This shell holds the outer side of a wearer's right thigh to a leg frame.

Datum: the cuff's upright axis and lower edge. 0° points outward to the frame, and angles grow toward the rear.

- Frame: four spacers end 93 mm from the axis, at ±15 mm across and heights 118 and 148. M5 screws come from inside and must not touch the leg.
- Back plate: lies on the shell's outside, a cone of radius 77 at the lower edge and 90 at height 160. M3 screws at 64°, heights 40 and 120, heads inside.
- A second shell begins at 72°.
- Two straps, 25 wide, centred at heights 12.5 and 147.5, are glued on from -65° forward, each also held by an M3 screw at -92°.

A crouch can send 60 N m through the four frame screws, about 700 N each. It's worn on clothing, indoors. Two a year.

The back plate fixes the outside cone, so I only choose the wall. At 4 mm the PLA shell is light and still springs a little round the thigh. It runs from -100° to the seam and is 160 mm high, to take both straps.

It is printed upright on its wider rim, so the layers run round the leg, the way it bends.

The spacers need a flat seat. A pad 46 mm wide grows out of the cone over the top 50 mm and ends at 93 mm from the axis. The countersunk M5 heads lie below the inner surface, with 7 mm from the heads' tops to the seat. The heads fill 3.1 mm of that, so the shanks bear on 3.9 mm: 700/(5 × 3.9) = 36 MPa, which PLA, at about 50 MPa, still holds.

A strap would lie badly on a cone, so its fixed end gets an upright land, 1.5 mm proud at its upper edge and 2.5 mm at the screw. The land also thickens the wall to 6.5 mm there, enough for a blind hole 5 mm deep with a threaded insert. No screw tip can reach the thigh.

CAD program (FreeCAD, mm):

```python
"""Right thigh shell."""

import math
import FreeCAD as App
import Part
from FreeCAD import Vector

LEFT, RIGHT = 1, -1
BAR_X = -20
EDGE = 0.6
CLEAR = {2.5: 2.9, 3: 3.4, 4: 4.5, 5: 5.5}
SUNK_HEAD = {3: 6.72, 4: 8.96, 5: 11.2}  # ISO 10642
INSERT = {3: (4, 4), 4: (5, 6)}  # heat-set: hole, length
BAR_T = 14
BAR_OUT = 10
BAR_IN = BAR_OUT - BAR_T
WALL = 4
THIGH_CONE = (77, 90, 160)  # outside radius below and above, height
THIGH_CUFF_Y, THIGH_CUFF_Z = 60, -107
THIGH_FRONT = -100
THIGH_SEAM = 72
SEAM_GAP = 0.2
SHELL_MIDDLE = (THIGH_FRONT + THIGH_SEAM) / 2
BACK_ROWS = (40, 120)
BACK_PITCH = 16
BACK_COLUMNS = 6
MOUNT_PITCH = 30
MOUNT_Y = 193
MOUNT_PAD_W = 46
MOUNT_HEAD_Z = -21
SPACER_L = 10
MOUNT_BOLTS = [(BAR_X + i * MOUNT_PITCH / 2, MOUNT_Y + k * MOUNT_PITCH / 2) for i in (-1, 1) for k in (1, -1)]
CALF_CONE = (58, 62, 95)
BACK_ANGLES = [THIGH_SEAM + BACK_PITCH * (k - (BACK_COLUMNS - 1) / 2) for k in range(BACK_COLUMNS)]
BACK_BOLTED = BACK_ANGLES[BACK_COLUMNS // 2 - 1:BACK_COLUMNS // 2 + 1]
TAPE_W = 25
LANDS = {THIGH_CONE: (TAPE_W, 1.5), CALF_CONE: (15, 0)}  # the straps' seats: width, and how far they stand proud
THIGH_STRAP = {"cone": THIGH_CONE, "start": -65, "ring": 156, "tab": 110, "back": 70, "fixed hooks": 85, "thread": 3, "screws": [-92], "tab screw": 131}
ANCHOR_DEPTH = INSERT[3][1] + 1

ORIGIN = Vector(0, 0, 0)
X, Y, Z = Vector(1, 0, 0), Vector(0, 1, 0), Vector(0, 0, 1)


def sunk_hole(d, depth, place):
    """A cutter for a countersunk screw, with room for the driver above its head."""
    head = SUNK_HEAD[d] / 2
    bore = Part.makeCylinder(CLEAR[d] / 2, depth, Vector(0, 0, -depth))
    sink = Part.makeCone(0, head, head, Vector(0, 0, -head))
    access = Part.makeCylinder(head, depth)
    return bore.fuse([sink, access]).transformed(place.toMatrix())


def cone_radius(cone, z):
    below, above, height = cone
    return below + (above - below) * z / height


def on_cone(cone, angle, z, out=0):
    """A place on a cuff's outside, or that far out from it, looking outward."""
    below, above, height = cone
    tilt = 90 + math.degrees(math.atan2(above - below, height))
    return (App.Placement(ORIGIN, App.Rotation(Z, angle))
            * App.Placement(Vector(cone_radius(cone, z), 0, z), App.Rotation(Y, tilt))
            * App.Placement(Vector(0, 0, out), App.Rotation()))


def revolve_between(points, start, end):
    """A closed profile in XZ, revolved about Z from one angle to another."""
    face = Part.Face(Part.makePolygon(points + points[:1]))
    return face.revolve(ORIGIN, Z, end - start).rotated(ORIGIN, Z, start)


def panel(cone, start, end, heights=None, out=0, thick=WALL):
    """A wall between two angles, whose outside lies that far out from the cuff's."""
    low, high = heights or (0, cone[2])
    slant = math.hypot(cone[1] - cone[0], cone[2]) / cone[2]
    low_in, low_out, high_out, high_in = [
        Vector(cone_radius(cone, z) + slant * (out - inward), 0, z)
        for z, inward in ((low, thick), (low, 0), (high, 0), (high, thick))
    ]
    # both inner corners are chamfered
    across = Vector(EDGE, 0, 0)
    along = (high_in - low_in).normalize() * EDGE
    return revolve_between(
        [low_in + across, low_out, high_out, high_in + across, high_in - along, low_in + along], start, end)


def strap_level(cone, row):
    """The middle of the upper (0) or lower (1) strap."""
    return (cone[2] - TAPE_W / 2, TAPE_W / 2)[row]


def strap_seat(cone, row):
    return cone_radius(cone, strap_level(cone, row) + TAPE_W / 2) + LANDS[cone][1]


def strap_bolt(cone, angle, row, out=0):
    """A place on the line of a strap's screw, that far out from the strap's seat."""
    return (App.Placement(ORIGIN, App.Rotation(Z, angle))
            * App.Placement(Vector(strap_seat(cone, row) + out, 0, strap_level(cone, row)), App.Rotation(Y, 90)))


def strap_lands(cone, start, end):
    """Upright seats under both straps."""
    width, proud = LANDS[cone]
    lands = []
    for row, (z, top) in enumerate(((cone[2] - width, cone[2]), (0, width + 2 * proud))):
        seat = strap_seat(cone, row)
        lands.append(revolve_between([
            Vector(cone_radius(cone, z) - 1, 0, z),
            Vector(seat, 0, z),
            Vector(seat, 0, top - row * (2 + proud)),
            Vector(cone_radius(cone, top) - 1, 0, top),
        ], start, end))
    return lands


def mount_pad(cone, face, width, low):
    """A flat seat on a shell's outside, from the height low to the top."""
    pad = Part.makeBox(face / 2, width, cone[2] - low, Vector(face / 2, -width / 2, low))
    return pad.cut(Part.makeCone(cone[0] - WALL / 2, cone[1] - WALL / 2, cone[2]))


def inside(cone, angles, rows, thick=WALL):
    """Places for screws whose heads lie flush in a cuff's inside."""
    flip = App.Placement(ORIGIN, App.Rotation(X, 180))
    return [on_cone(cone, angle, z, -thick) * flip for angle in angles for z in rows]


side = RIGHT

shell = panel(THIGH_CONE, THIGH_FRONT, THIGH_SEAM - SEAM_GAP)
lands = strap_lands(THIGH_CONE, THIGH_FRONT, THIGH_STRAP["start"])
pad = mount_pad(THIGH_CONE, BAR_IN - SPACER_L - THIGH_CUFF_Z, MOUNT_PAD_W, MOUNT_Y - THIGH_CUFF_Y - MOUNT_PAD_W / 2)
shell = shell.fuse(lands + [pad]).removeSplitter()

holes = []
for x, y in MOUNT_BOLTS:
    place = App.Placement(Vector(MOUNT_HEAD_Z - THIGH_CUFF_Z, x - BAR_X, y - THIGH_CUFF_Y), App.Rotation(Y, -90))
    holes.append(sunk_hole(5, 3 * WALL, place))
for place in inside(THIGH_CONE, BACK_BOLTED[:1], BACK_ROWS):
    holes.append(sunk_hole(3, 2 * WALL, place))
for angle in THIGH_STRAP["screws"]:
    for row in (0, 1):
        # starts 1 mm above the seat
        anchor = Part.makeCylinder(INSERT[3][0] / 2, ANCHOR_DEPTH + 1, Vector(0, 0, -ANCHOR_DEPTH))
        holes.append(anchor.transformed(strap_bolt(THIGH_CONE, angle, row).toMatrix()))
shell = shell.cut(holes).removeSplitter()

if side == RIGHT:
    shell = shell.mirror(ORIGIN, Y)
shell = shell.rotated(ORIGIN, Z, -side * SHELL_MIDDLE)  # its middle lies on x

result = shell
Part.show(result)
```
